To choose between lengthwise and cross feed on a lathe carriage, the operator slides a shaft 13.5 mm forward or back from neutral, and this part moves and turns with it, passing on up to 53 N m. The shaft is 19.95 mm in diameter with a 6 mm key standing 2.5 mm proud, whose straight flanks begin 4 mm behind the part's front face. Measured rearward from the part's front face at neutral, a 72-tooth wheel, 99 mm off the axis, covers -13.5 to -1.5 mm and a 60-tooth wheel, 90 mm off, covers 14.5 to 24.5, both of module 1.5; a housing boss ends at -13.6, a worm wheel's hub begins at 37.65, the box holds oil, and 300 a year are to be made.

Both axis distances give the same answer: 99 mm with 72 teeth and 90 mm with 60 teeth each leave 60 teeth of module 1.5.

The teeth are 12 mm wide. That covers either wheel fully after a shift of 13.5 mm and still leaves 1.5 and 2.5 mm of air at neutral, so both feeds can be off. With square ends, and only 0.12 mm taken off their thickness for backlash, they would butt against the next wheel's teeth at most shifts. So both flanks of each tooth have a chamfer at both ends, 1 mm long and 0.4 mm deep; 10 mm of full tooth still bear on either wheel. The chamfers widen the way in from 0.24 to 1.04 mm of each 4.71 mm pitch, so at most shifts the operator must still turn the chosen feed's handwheel a little, by up to one tooth, until the gear slides in.

A hub, 32 mm across, makes the part 24 mm long, nearly all that the worm wheel's hub allows at the rear end of the travel. The length is needed for the key: 53 N m / 10 mm = 5,300 N on 20 x 2.5 mm is 106 N/mm², and the toothed width alone would see over twice that.

An M6 set screw in the hub, opposite the keyway, makes the gear follow the shaft. The bore is 20.03 mm, so it slides on by hand.

The teeth carry 53 N m / 0.045 m = 1,180 N. The gear is turned and hobbed from 16MnCr5, chamfered at the tooth ends and case-hardened.

CAD program (FreeCAD, mm):

```python
"""Gear 60."""

import math

import FreeCAD as App
import Part
from FreeCAD import Vector

KEY = {12: (4, 4, 2.5, 1.8), 15: (5, 5, 3, 2.3), 20: (6, 6, 3.5, 2.8), 25: (8, 7, 4, 3.3), 30: (8, 7, 4, 3.3), 38: (10, 8, 5, 3.3),
       32: (8, 7, 2, 5), 40: (8, 7, 4, 3.3), 102: (12, 8, 5, 3.3)}  # by shaft: width, height, depth in the shaft, in the hub
SLIP = 0.03
BACKLASH = 0.12
FEED_MODULE = 1.5
FEED_W = 12


def polar(radius, angle):
    return Vector(radius * math.cos(math.radians(angle)), radius * math.sin(math.radians(angle)), 0)


def tooth_outline(module, count, thin=0):
    """Involute teeth of 20 degrees, one of them on +x; thin is taken off each flank."""
    pitch, pressure = module * count / 2, math.radians(20)
    thick = module * math.pi / 2 - BACKLASH - 2 * thin
    base, tip, root = pitch * math.cos(pressure), pitch + module, pitch - 1.25 * module

    def half(r):
        roll = math.acos(base / r)
        return math.degrees(thick / (2 * pitch) + math.tan(pressure) - pressure - math.tan(roll) + roll)

    edges = []
    for k in range(count):
        angle = 360 * k / count
        rising = [polar(r, angle - half(r)) for r in (root, pitch, tip)]
        falling = [polar(r, angle + half(r)) for r in (tip, pitch, root)]
        following = polar(root, angle + 360 / count - half(root))
        edges += [
            Part.Arc(*rising).toShape(),
            Part.LineSegment(rising[-1], falling[0]).toShape(),
            Part.Arc(*falling).toShape(),
            Part.LineSegment(falling[-1], following).toShape(),
        ]
    return Part.Face(Part.Wire(edges))


module = FEED_MODULE
count = 60
wide = FEED_W
bore = 20
hub = 32
long = 24
screw = 6
lead_long, lead_deep = 1, 0.4  # chamfer of the flanks at both ends, by which the teeth slide into mesh

# Teeth, from the front end to the rear
sections = []
for z, thin in ((0, lead_deep), (lead_long, 0), (wide - lead_long, 0), (wide, lead_deep)):
    section = tooth_outline(module, count, thin)
    section.translate(Vector(0, 0, z))
    sections.append(section.OuterWire)
gear = Part.makeLoft(sections, True, True)  # solid, ruled
gear = gear.fuse(Part.makeCylinder(hub / 2, long - wide, Vector(0, 0, wide))).removeSplitter()

# Bore and keyway
gear = gear.cut(Part.makeCylinder((bore + SLIP) / 2, long))
width, _, _, deep = KEY[bore]
gear = gear.cut(Part.makeBox(bore / 2 + deep, width + SLIP, long, Vector(0, -(width + SLIP) / 2, 0)))

# Screw hole through the hub wall, opposite the keyway
gear = gear.cut(Part.makeCylinder(screw / 2, hub / 2 + 1, Vector(0, 0, long - 6), Vector(-1, 0, 0)))

result = gear
Part.show(result)
```
